On each side of a lifting arm's turret, one part holds the ends of two horizontal link pins and lets a fitter level the arm. Forty a year, two per arm.

Datum is the upper pin's axis. The pins are 29.97 mm in diameter, the second 120 mm below the first. The part lies against an 8 mm steel cheek. The cheek has 46 mm openings round the pins, and 11 mm holes for M10 bolts at (±42, +47), (±50, −60) and (±42, −167). Levelling screws come in horizontally from both sides, 51 mm above the datum and 8 mm off the cheek; their blocks stand 120 mm either side. A keeper for the pins takes an M6 screw midway between them.

While lifting, the upper pin pushes forward with 6.5 kN on each part, and the lower one back with 4 kN. With the loaded arm resting on its lower stop, the lower pin can bring 7.5 kN. The load repeats at every lift. Oil mist, indoors.

The two pins must stay exactly parallel and spaced, while the pair as a whole can tilt a little. So both bores go in one plate, and the adjustment goes in its bolt holes.

The plate is 10 mm S355, laser-cut, then bored to 30 mm with a small lead-in for the pins. Under 7.5 kN the bore sees 7,500 / (30 × 10) = 25 MPa. The levelling screws, centred 8 mm off the cheek, press on its edge with more than half of their tips.

Six 12 mm holes on M10 bolts, with the cheek's 11 mm holes, let the plate shift 1.5 mm either way. The outermost bolts lie 115 mm from the middle of the pattern, so that allows about 0.7° of tilt either way. Once it is set, the bolts clamp it.

The sides are straight, 75 mm from the middle, so that the levelling screws push square on them. An M6 thread between the bores takes the keeper. The plate is zinc-plated, since paint would creep under the clamped faces.

CAD program (CadQuery, mm):

```python
"""Pivot plate. Carries both link pins; the levelling screws tilt it until the arm is level. y is the height above the floor."""

import cadquery as cq

LEAD_IN = 0.5
UPPER_Z, PIVOTS_APART = 2115, 120
LOWER_Z = UPPER_Z - PIVOTS_APART
PIVOT_PLATE_X, PIVOT_PLATE_T, PIVOT_PLATE_TOP, PIVOT_PLATE_LOW = 75, 10, 2185, 1915
PIVOT_BOLTS = [(s * x, z) for x, z in ((42, 2162), (50, 2055), (42, 1948)) for s in (-1, 1)]
PIN_D = 30


x = PIVOT_PLATE_X
piece = (
    cq.Workplane("XY")
    .polyline([
        (-x, PIVOT_PLATE_TOP),
        (-x, PIVOT_PLATE_LOW + 20),
        (0, PIVOT_PLATE_LOW - 8),
        (x, PIVOT_PLATE_LOW + 20),
        (x, PIVOT_PLATE_TOP),
    ])
    .close()
    .extrude(PIVOT_PLATE_T)
)
piece = piece.edges("|Z").edges(">>Y[1]").fillet(20)
piece = piece.edges("|Z").edges(">Y").fillet(8)
piece = piece.edges("|Z").edges("<Y").fillet(130)

result = (
    piece.faces(">Z").workplane(origin=(0, 0, 0))
    # through bores with a lead-in chamfer
    .pushPoints([(0, UPPER_Z), (0, LOWER_Z)])
    .cskHole(PIN_D, PIN_D + 2 * LEAD_IN, 90)
    .pushPoints(PIVOT_BOLTS)
    .hole(12)
    .pushPoints([(0, UPPER_Z - PIVOTS_APART / 2)])
    .hole(6)
)
```
